- A handhold for one person who pushes, pulls and steers a welding table on castors.
- It sits in the middle of one end of the upper frame, on the outer face of a steel tube 60 mm high. The tube's edges are rounded, so the face is flat only to 25.5 mm above and below its middle.
- The table top overhangs this face by 45 mm, and its skirt ends level with the tube's top. The part must stay within the overhang and below the skirt.
- Hand force: taken as 300 N in any direction.
- It is held with gloves or bare hands, amid weld spatter and grinding dust.
- Needed: 1,000 a year.

A strip of 4 mm S235, laser-cut and bent twice, makes a U whose open side is welded to the tube. Together they form a loop 128 mm wide with 120 x 34 mm clear inside. The palm pushes on the bow. For pulling, the flanges stand upright at the ends, so that four fingers reach in from below. Bare, they need about 80 mm, and the rest is room for a glove. Flanges above and below would close the loop, and open ends of 36 x 28 mm would take two bare fingers at most, or one in a glove. A pull at the middle of the bow gives at most 300 N × 124 mm / 4 / 85 mm³ = 109 MPa, under half the yield strength.

The U stands out 38 mm, so it stays 7 mm inside the edge of the top and can't catch on a door frame. It is 32 mm high and sits 7 mm above the tube's middle. Its upper edge then lands at 23 mm, still on the flat face, where a fillet weld fits.

That pull is the worst case. A sideways push bends each flange at 150 N × 36 mm / 85 mm³ = 64 MPa at the weld. When someone leans on the U, the flanges stand on edge and bend at only 150 N × 36 mm / 683 mm³ = 8 MPa.

The bends have a 10 mm outside radius, which is kind to the hand. Tumbling takes off the sharp laser edges before powder coating.

The part in OpenSCAD (millimetres):

```openscad
// Grip.

$fn = 96;

GRIP_W = 128;  // four gloved fingers reach in from below
GRIP_OUT = 38;
GRIP_H = 32;
GRIP_T = 4;
GRIP_R = 6;

eps = 0.01;

module rounded_rect(w, h, r) {
    offset(r = r)
        square([w - 2 * r, h - 2 * r], center = true);
}

module grip_profile() {
    difference() {
        rounded_rect(2 * GRIP_OUT, GRIP_W, GRIP_R + GRIP_T);
        rounded_rect(2 * (GRIP_OUT - GRIP_T), GRIP_W - 2 * GRIP_T, GRIP_R);
        translate([0, -GRIP_W / 2 - eps])
            square([GRIP_OUT + eps, GRIP_W + 2 * eps]);
    }
}

linear_extrude(height = GRIP_H, center = true)
    grip_profile();
```
